A robot's wrist bends between the two prongs of a fork, and this part is its pivot on one side. Measured outward from the wrist's middle plane, a 60 × 78 × 10 mm ball bearing, already pressed into the wrist, lies from 31 to 41 mm. The prong starts at 42 mm and has a Ø62 bore and a flat outer face at 50 mm with sixteen M3 threads on Ø68. A torque sensor, Ø74 and 8 mm thick, with holes on the same circle, stands at 52 mm, must be centred and may be touched only outside Ø62, clear of its gauges. Through the middle passes a gear cup of Ø50.5. A cover leaves Ø78 round the sensor. The bearing carries up to 700 N and the sensor's rim passes 45 N m to the prong. The part goes in from outside, once the wrist is in the fork, without force on the bearing's balls, and must come out again after sealing. We need 1,500 yearly.

One turned piece of C45 can centre bearing, prong and sensor on each other. The bore is 53 mm, to clear the gear cup, and leaves a wall of 3.5 mm under the bearing. With the load only about 6 mm from the prong, 700 N × 6 mm on that tube gives less than 1 MPa, so the gear cup sets the wall and not the strength.

The bearing's seat is ground to 59.99 mm, a slip fit, because pressing it in would push through the balls. A 1 mm shoulder meets the inner ring at 41 mm. Next comes 61.97 mm for the prong, and then a flange 2 mm thick that carries the sensor in a shallow rim of Ø74.

The sixteen screws go through sensor and flange into the prong, so the torque never reaches the thin tube. Between them two M3 threads take jacking screws, which lift the part off its sealant.

The part in CadQuery (millimetres):

```python
"""Near trunnion."""

import cadquery as cq

CLEAR = {3: 3.4, 4: 4.5, 5: 5.5, 6: 6.6, 8: 9, 10: 11}  # ISO 273 clearance holes

PILOT_PLAY = 0.03
SLIP = 0.01
FORE_HALF = 50
SENSOR_D = 74
SENSOR_RIM = 62
SENSOR_SEAT_D, SENSOR_PILOT_L = SENSOR_D + 3, 2.1
TRUNNION_SEAT = 62
WRIST_HALF = 41
SENSOR_Y = FORE_HALF + 2

start = 31
end = SENSOR_Y + SENSOR_PILOT_L
edge = 0.2
bore_d, bore_end = 53, SENSOR_Y - 0.4

wrist_r = (60 - SLIP) / 2
seat_r = (TRUNNION_SEAT - PILOT_PLAY) / 2
flange_r = SENSOR_SEAT_D / 2
bore_r = bore_d / 2
rim_r = SENSOR_RIM / 2
sensor_r = SENSOR_D / 2

# The corners (radius, z) from start to end, with every outer edge chamfered.
outside = [
    (wrist_r - edge, start),
    (wrist_r, start + edge),
    (wrist_r, WRIST_HALF),
    (seat_r - edge, WRIST_HALF),
    (seat_r, WRIST_HALF + edge),
    (seat_r, FORE_HALF),
    (flange_r - edge, FORE_HALF),
    (flange_r, FORE_HALF + edge),
    (flange_r, end - edge),
    (flange_r - edge, end),
]
inside = [
    (bore_r + edge, start),
    (bore_r, start + edge),
    (bore_r, bore_end - edge),
    (bore_r + edge, bore_end),
    (rim_r, bore_end),
    (rim_r, SENSOR_Y - edge),
    (rim_r + edge, SENSOR_Y),
    (sensor_r, SENSOR_Y),
    (sensor_r, end - edge),
    (sensor_r + edge, end),
]

blank = (
    cq.Workplane("XZ")
    .polyline(outside + inside[::-1])
    .close()
    .revolve(360, (0, 0, 0), (0, 1, 0))
)

result = (
    blank.copyWorkplane(cq.Workplane("XY", origin=(0, 0, SENSOR_Y)))
    # sensor screws
    .polarArray(68 / 2, 11.25, 360, 16)
    .hole(CLEAR[3])
    # jacking threads
    .polarArray(68 / 2, 90, 360, 2)
    .hole(3)
)
```
